Inside a window robot's drive unit, one part must carry the battery and two circuit boards above a moving magnet carriage. From the unit's centre and the glass: two hollow posts at (0, ±21.3) end at height 12, and four 54 mm tubes round (±38.5, ±46) end at 31. An 18 mm washer turns at the centre, from 31.6 to 33.2. The battery, 96 x 48 x 12.1 mm, is centred at (0, 53.5) on 0.5 mm of tape, under a ceiling at 46, and wants a tenth of its thickness free to swell. One board lies at 35.6, with holes at (-60, -73), (-60, -35), (32, -73) and (0, -35); the other at 41.2, with holes at (±17, -41) and (0, -61), below which the first board has 6 mm holes for bosses to pass. Two 19.6 mm plungers at (0, ±67) need guiding above height 21, a stop at 31, and a seat for their 10 mm springs. End walls stand at y ±80. The carriage's plate sweeps heights 14.6 to 30.6 and passes 4.2 mm from the posts' axes. Two wheel motors, in brackets up to 38 high, come in along the x axis to ±26.5. We need 20,000 a year.

One PC-ABS moulding does the carrying, guiding and stopping. It is a 2 mm plate resting on the four tubes at 31, with two legs that reach down to the posts and take screws from below.

The battery's height is the tight spot. A plate top at 33 plus tape and pack would reach 45.6, only 0.4 below the ceiling. I sink the pack's bed by 0.8 mm, which leaves 1.2 mm of plate under it and 1.2 mm free above. Ribs 4 mm high keep the pack in place.

Bosses of two heights carry the boards. Round each plunger a tube hangs down to 21, bored 19.7 mm at its top and slightly wider below; a short inner ring centres the spring, and the plate itself is the upper stop. A 19.5 mm hole clears the washer.

The model, in FreeCAD:

```python
"""Deck."""

import math
import FreeCAD as App
import Part
from FreeCAD import Vector

WALL = 2
RIB = 1.4
DRAFT = 0.6
BOSS_D, PILOT_D, CLEAR_D = 6.4, 2.3, 3.2  # for 2.9 thread-forming screws
SMALL_BOSS_D = 4.8
SMALL_PILOT_D = 1.7
DECK_SCREW = (0, 21.3)
DECK_Z, LEG_Z = 31, 12
DECK_TOP = DECK_Z + WALL
STOP_D = 18
PLUNGER_Y = 67
PLUNGER_D = 19.6
EDGE_SPRING_D = 10
MAIN_BOARD, MAIN_BOARD_Z = (-64, 36, -77, -31), 35.6
MAIN_BOARD_SCREWS = [(-60, -73), (-60, -35), (32, -73), (0, -35)]
PANEL_BOARD_Z = 41.2
PANEL_BOARD_SCREWS = [(-17, -41), (17, -41), (0, -61)]
PACK = (96, 48, 12.1)
PACK_Y = 53.5
BAY_DEEP = 0.8


def lean(height, angle=DRAFT):
    return abs(height) * math.tan(math.radians(angle))


def opposite(*points):
    return [*points, *[(-x, -y) for x, y in points]]


def block(x0, x1, y0, y1, z0, z1):
    return Part.makeBox(x1 - x0, y1 - y0, z1 - z0, Vector(x0, y0, z0))


def pad(x, y, length, width, z0, z1, draft=DRAFT):
    """Extrudes a centred rectangle from z0 to z1; it narrows on the way by the draft."""
    wires = []
    for z, inset in ((z0, 0), (z1, lean(z1 - z0, draft))):
        dx, dy = length / 2 - inset, width / 2 - inset
        corners = [(-dx, -dy), (dx, -dy), (dx, dy), (-dx, dy), (-dx, -dy)]
        wires.append(Part.makePolygon([Vector(x + px, y + py, z) for px, py in corners]))
    return Part.makeLoft(wires, True, True)


def pins(points, d, z0, z1, draft=DRAFT):
    """Round bosses or holes, d across at z0, that narrow toward z1 by the draft."""
    low, high = d / 2, d / 2 - lean(z1 - z0, draft)
    if z1 < z0:
        low, high = high, low
    return [Part.makeCone(low, high, abs(z1 - z0), Vector(x, y, min(z0, z1))) for x, y in points]


def turned(*profile, at=((0, 0),)):
    """Revolves a profile of (radius, z) about Z, at each of the given places."""
    points = [Vector(r, 0, z) for r, z in profile]
    face = Part.Face(Part.makePolygon(points + points[:1]))
    ring = face.revolve(Vector(0, 0, 0), Vector(0, 0, 1), 360)
    return [ring.translated(Vector(x, y, 0)) for x, y in at]


def pack_bay(pack, floor):
    """Low ribs round a battery pack."""
    x, y = pack[0] / 2 + 0.3 + RIB / 2, pack[1] / 2 + 0.3 + RIB / 2
    ribs = [pad(0, PACK_Y - y, 40, RIB, floor, floor + 4)]
    for side in (1, -1):
        ribs.append(pad(side * x, PACK_Y + 10, RIB, 20, floor, floor + 4))
        ribs.append(pad(side * 18, PACK_Y + y, 16, RIB, floor, floor + 4))
    return ribs


def make_deck():
    legs, tubes = opposite(DECK_SCREW), opposite((0, PLUNGER_Y))

    plate = block(-51, 51, 27, 77, DECK_Z, DECK_TOP).multiFuse([
        block(-29, 29, 76, 79.5, DECK_Z, DECK_TOP),
        block(-29, 29, -79.5, -76, DECK_Z, DECK_TOP),
        block(-21, 21, -30, 30, DECK_Z, DECK_TOP),
        block(MAIN_BOARD[0], MAIN_BOARD[1], MAIN_BOARD[2], -29, DECK_Z, DECK_TOP),
    ]).removeSplitter()
    plate = plate.makeFillet(1, [e for e in plate.Edges if e.BoundBox.ZLength > WALL / 2])

    solids = pins(legs, BOSS_D + 2 * lean(DECK_Z - LEG_Z), DECK_Z, LEG_Z)
    holes = [Part.makeCylinder((STOP_D + 1.5) / 2, WALL, Vector(0, 0, DECK_Z))]
    holes += pins(legs, PILOT_D + 0.1, LEG_Z, LEG_Z + 9)
    holes += pins(legs, CLEAR_D + 0.2, DECK_TOP, LEG_Z + 9)

    guide, pocket, mouth = PLUNGER_D / 2 + 0.05, EDGE_SPRING_D / 2 + 0.2, 21
    solids += turned((guide, DECK_Z), (guide + 0.1, mouth + 0.6), (guide + 0.5, mouth), (guide + 1.4, mouth), (guide + 1.55, DECK_Z), at=tubes)
    solids += turned((pocket, DECK_Z), (pocket + 0.3, DECK_Z - 2.5), (pocket + 1.3, DECK_Z - 2.5), (pocket + 1.4, DECK_Z), at=tubes)

    bay_x, bay_y = (PACK[0] + 0.4) / 2, (PACK[1] + 0.4) / 2
    holes.append(block(-bay_x, bay_x, PACK_Y - bay_y, PACK_Y + bay_y, DECK_TOP - BAY_DEEP, DECK_TOP))
    solids += pack_bay(PACK, DECK_TOP)

    for points, top in ((MAIN_BOARD_SCREWS, MAIN_BOARD_Z), (PANEL_BOARD_SCREWS, PANEL_BOARD_Z)):
        solids += pins(points, SMALL_BOSS_D + 0.2, DECK_TOP, top)
        holes += pins(points, SMALL_PILOT_D + 0.08, top, DECK_Z)

    deck = plate.multiFuse(solids).removeSplitter()
    for hole in holes:
        deck = deck.cut(hole)
    return deck.removeSplitter()


result = make_deck()
Part.show(result)
```
